- Holds a removable guard post upright beside a hydraulic pump, at the rear of a forge vehicle.
- Datum: the middle of the lug's foot, on the face toward the post.
- Below: the flat top edge of a steel ballast slab, 90 deep. The foot may take up to 35 of that depth ahead of the post.
- Behind: the post, a flat bar 80 wide, 20 thick and 380 high, standing on the same edge. It has two M10 threads, 20 to each side of the datum and 22 above it.
- Load: a knock of 1 kN at the top of the post, forward or backward.
- The post must come off with a spanner for work on the pump.
- Scale, oil mist and warmth.
- Quantity: 6 a year.

A knock at the post's top puts 1 kN x 380 mm = 0.38 kN m into the lug's foot. A plate 80 wide and 15 thick has a section modulus of 3,000 mm³, so it sees 127 MPa there. At the bolt holes only 58 of width is left, and the stress is 0.358 kN m / 2,175 mm³ = 165 MPa. S355 carries that, and it welds readily to the slab.

The post stands flat against the lug, so a fillet fits only along the front and the two ends. With a throat of 5 it has a section modulus of 690 mm³ and would see 550 MPa by itself, which is too much. So the foot has a bevel of 6 x 45° along the edge toward the post, which is welded full and dressed flush before the post goes on, besides a fillet with a throat of 5 along the front. These two welds lie at least 12 apart, so each takes 0.38 kN m / 12 mm = 32 kN, which is 99 MPa on a throat of 4.

The width matches the post, which gives the longest weld without a projecting corner. The height of 50 leaves 28 above the bolt axes, so the post has a face to bear on when it is knocked forward.

Two plain holes of 11 let M10 bolts pass into the post's threads, and the post comes off from one side. The piece is a laser-cut rectangle, then drilled, and its bevel is ground on. Nothing needs bending or milling.

CAD program (CadQuery, mm):

```python
"""Guard lug, drawn lying on its face toward the post: y runs up from the foot, z away from the post."""

import cadquery as cq

CLEAR = {3: 3.4, 5: 5.5, 6: 6.6, 8: 9, 10: 11, 12: 13.5, 16: 17.5, 20: 22, 24: 26, 30: 33}
GUARD_W = 80
GUARD_LUG = (50, 15)
GUARD_BOLTS = [(-20, 22), (20, 22)]
GUARD_BEVEL = 6  # along the foot, toward the post: its weld is dressed flush

lug = (
    cq.Workplane("XY")
    .box(GUARD_W, *GUARD_LUG, centered=(True, False, False))
    .faces(">Z")
    .workplane(origin=(0, 0, 0))
    .pushPoints(GUARD_BOLTS)
    .hole(CLEAR[10])
    .edges("<Y and <Z")
    .chamfer(GUARD_BEVEL)
)

result = lug
```
